- A square steel mast rides up and down by 650 mm. Cables and an air tube hang in a loop beside it and enter its open lower end. This part carries the clamp that holds them there.
- Datum: the mast's axis at its lower edge. Inside, the mast is 138 mm square, with 6 mm walls.
- The clamp is 84 mm wide, 20 mm high and 20 mm thick. Two M5 x 25 screws, 68 mm apart, pass through its thickness.
- The clamp's back lies 30 mm from the mast's axis.
- Its top edge must be at least 10 mm below the mast, so that a driver reaches the screws.
- Load: the loop's weight, and a fitter's pull of 100 N.
- 150 a year, one per machine.

The clamp has to hang below the mast yet move with it, so a flat bar spans the open end on edge. It is laser-cut from 8 mm S235, tapped, and welded in before the mast is coated.

Its width is 135 mm, set by the narrowest tube. To EN 10219 the sides of cold-formed tube may be 1.2 mm under size and each wall 0.5 mm over, which leaves an opening of 135.8 mm; a bar with only 0.2 mm a side in the nominal 138 mm would be 1.8 mm too wide for it. Centred, the bar leaves the weld 1.5 mm a side to bridge in a tube of true size, and 2.6 mm in the widest. Of its 58 mm height, 18 mm sits inside the mast for welding and 40 mm hangs below. The threads lie 22 mm under the mast's edge, so the clamp's top is 12 mm clear of it.

The M5 screws come 5 mm out of the clamp's back, and the 8 mm bar takes all of that as thread. A 100 N pull is little for this section; thread and weld set the thickness.

The model, in build123d:

```python
"""Cable bar. On edge in the mast's open foot; the loop's moving clamp lies below the mast, where a driver reaches it.

The origin is midway between the threads, on the face away from the clamp: 22 mm below the mast's edge and 22 mm from its axis. y points up, z toward the clamp.
"""

from build123d import *

MAST = 150
MAST_WALL = 6
MAST_Z = 310
LOOP_MAST_Z = 288
LOOP_ARM_T = 8
LOOP_ARM_W = 36
LOOP_CLAMP_SCREWS = [(-34, 0), (34, 0)]
UP = (Align.CENTER, Align.CENTER, Align.MIN)
CUT = Mode.SUBTRACT


def rectangle(x0, x1, y0, y1):
    return [(x0, y0), (x1, y0), (x1, y1), (x0, y1)]


def outline(points, plane=Plane.XY, radius=0):
    if sum(a[0] * b[1] - a[1] * b[0] for a, b in zip(points, points[1:] + points[:1])) < 0:
        points = points[::-1]
    with BuildSketch(plane) as sketch:
        Polygon(*points, align=None)
        if radius:
            fillet(sketch.vertices(), radius)
    return sketch.sketch


def slab(points, t, plane=Plane.XY, radius=0, mode=Mode.ADD):
    extrude(outline(points, plane, radius), amount=t, dir=plane.z_dir, mode=mode)


def block(x0, x1, y0, y1, z0, z1, radius=0, mode=Mode.ADD):
    slab(rectangle(x0, x1, y0, y1), z1 - z0, Plane.XY.offset(z0), radius, mode)


def holes(d, points, t, plane=Plane.XY):
    """Through holes in a plate of thickness t that lies on the plane."""
    with Locations(*[plane.location * Pos(p[0], p[1], 0) for p in points]):
        Cylinder(d / 2, t, align=UP, mode=CUT)


half = MAST / 2 - MAST_WALL - 1.5  # so that it enters the narrowest tube; the weld bridges the gap
with BuildPart() as bar:
    block(-half, half, -LOOP_ARM_W / 2, MAST_Z - LOOP_MAST_Z + LOOP_ARM_W / 2, 0, LOOP_ARM_T)
    holes(5, LOOP_CLAMP_SCREWS, LOOP_ARM_T)

result = bar.part
```
